- A gear that takes the drive onto a sliding shaft in a toy robot and hands part of it on to the arms.
- Shaft: 2 mm steel along x, knurled to at most 2.1 mm. The gear turns and slides with it, 4.8 mm toward -x and back.
- Driver: 12 teeth, module 0.5, slightly enlarged, at 6.15 mm centres, spanning x = 6.2 to 13.4. A larger wheel begins at 13.4. The ratio is 1 to 1.
- Driven: 32 teeth, module 0.5, at 11 mm centres, spanning x = 4.6 to 7.0. It may shift 0.45 mm toward -x under overload.
- A frame wall stands at x = 1.0. The gear has to stop the slide there.
- Both meshes must hold at both ends of the slide.
- 14 mN m at stall from the driver; 13 N mm at most on the driven gear's axis.
- 100,000 a year.

The ratio fixes 12 teeth, so the length and its place on the shaft are what remain to choose.

With the shaft out, the end face should land on the wall at x = 1.0. Its home position is therefore x = 5.8. The other end is at 12.9, which leaves 0.5 mm to the large wheel and makes the gear 7.1 mm long.

- **Home:** 6.7 mm of mesh with the driver and 1.2 mm with the driven gear, or 0.75 mm when that one shifts.
- **Out:** 1.9 mm with the driver and the full 2.4 mm with the driven gear.

The worst driving case is 14/3 = 4.7 N on 1.9 mm, 4.7/(1.9 × 0.5 × 0.25) = 20 MPa. The arm side sees 13/8 = 1.6 N on 0.75 mm, 17 MPa. Acetal takes both and slides well along the driver's teeth.

The bore is 1.97 mm, pressed on the knurl, with a lead-in at one end. The teeth are the same all along, so a plain two-plate mould makes the gear.

The part in build123d (millimetres):

```python
"""Shift gear."""

import math
from build123d import *

SHAFT = 2.0
PRESSED = SHAFT - 0.03  # on a knurl
LEAD_IN = 0.3
MODULE, PRESSURE_ANGLE, BACKLASH = 0.5, 20, 0.12
SMALL_TEETH = 12
SHIFT_GEAR_X = (5.8, 12.9)


def polar(radius, degrees, about=(0, 0)):
    return about[0] + radius * math.cos(math.radians(degrees)), about[1] + radius * math.sin(math.radians(degrees))


def spot(axis, level, u, v):
    return Vector(*{"X": (level, u, v), "Y": (u, level, v), "Z": (u, v, level)}[axis])


def contour(corners, axis, level, inset=0.0):
    """A closed wire through the corners, with their radii, moved inward by inset."""
    points = [Vector(c[0], c[1]) for c in corners]
    sense = math.copysign(1, sum(a.cross(b).Z for a, b in zip(points, points[1:] + points[:1])))
    bends = []
    for k, point in enumerate(points):
        before, after = (point - points[k - 1]).normalized(), (points[(k + 1) % len(points)] - point).normalized()
        turn = math.atan2(before.cross(after).Z, before.dot(after))
        point += Vector(0, 0, sense).cross(before + after) * (inset / (1 + before.dot(after)))
        radius = max(corners[k][2] - inset * math.copysign(1, turn * sense), 0.2) if corners[k][2:] and corners[k][2] else 0
        reach, bulge = radius * math.tan(abs(turn) / 2), radius / math.cos(turn / 2) - radius
        bend = (point - before * reach, point + (after - before).normalized() * bulge, point + after * reach) if radius else (point,)
        bends.append([spot(axis, level, p.X, p.Y) for p in bend])
    edges = []
    for bend, following in zip(bends, bends[1:] + bends[:1]):
        if len(bend) == 3:
            edges.append(Edge.make_three_point_arc(*bend))
        if (following[0] - bend[-1]).length > 1e-6:
            edges.append(Edge.make_line(bend[-1], following[0]))
    return Wire(edges)


def turned(corners, axis, at=(0, 0)):
    """A half section (radius, level) revolved about an axis."""
    line = Axis(spot(axis, 0, *at), spot(axis, 1, 0, 0))
    plane = Plane(line.position, x_dir=spot(axis, 0, 1, 0), z_dir=spot(axis, 0, 1, 0).cross(line.direction))
    return Solid.revolve(Face(plane * contour(corners, "Z", 0)), 360, line)


def bore(diameter, mouth, end, at=(0, 0)):
    """A hole along X with a lead-in where its shaft enters."""
    step = math.copysign(LEAD_IN, end - mouth)
    return turned([(0, mouth), (diameter / 2 + LEAD_IN, mouth), (diameter / 2, mouth + step), (diameter / 2, end), (0, end)], "X", at)


def teeth(count, start, end, internal=False, shift=0):
    """An involute spur gear about X with a tooth at +Y; internal: the room inside a ring gear, with a gap at +Y."""
    pitch = MODULE * count / 2
    base = pitch * math.cos(math.radians(PRESSURE_ANGLE))
    root, tip = (pitch - 0.8 * MODULE, pitch + 1.25 * MODULE) if internal else (pitch - 1.25 * MODULE + shift, pitch + MODULE + shift / 3)
    thick = (math.pi * MODULE + (BACKLASH if internal else -BACKLASH)) / 2 + 2 * shift * math.tan(math.radians(PRESSURE_ANGLE))

    def involute(radius):
        angle = math.acos(min(base / radius, 1))
        return math.tan(angle) - angle

    def point(radius, tooth, side):
        half = math.degrees(thick / (2 * pitch) + involute(pitch) - involute(radius))
        return spot("X", start, *polar(radius, 360 * tooth / count + side * half))

    foot = base if base > root + 0.2 else root
    edges = []
    for k in range(count):
        for side in (-1, 1):
            edges.append(Edge.make_three_point_arc(*(point(r, k, side) for r in (foot, pitch, tip))))
            if foot > root:
                edges.append(Edge.make_line(point(root, k, side), point(foot, k, side)))
        edges += [Edge.make_line(point(tip, k, -1), point(tip, k, 1)), Edge.make_line(point(root, k, 1), point(root, k + 1, -1))]
    return Solid.extrude(Face(Wire(edges)), Vector(end - start, 0, 0))


def cut(*solids):
    add(list(solids), mode=Mode.SUBTRACT)


with BuildPart() as gear:
    add(teeth(SMALL_TEETH, *SHIFT_GEAR_X))
    cut(bore(PRESSED, *SHIFT_GEAR_X))

result = gear.part
```
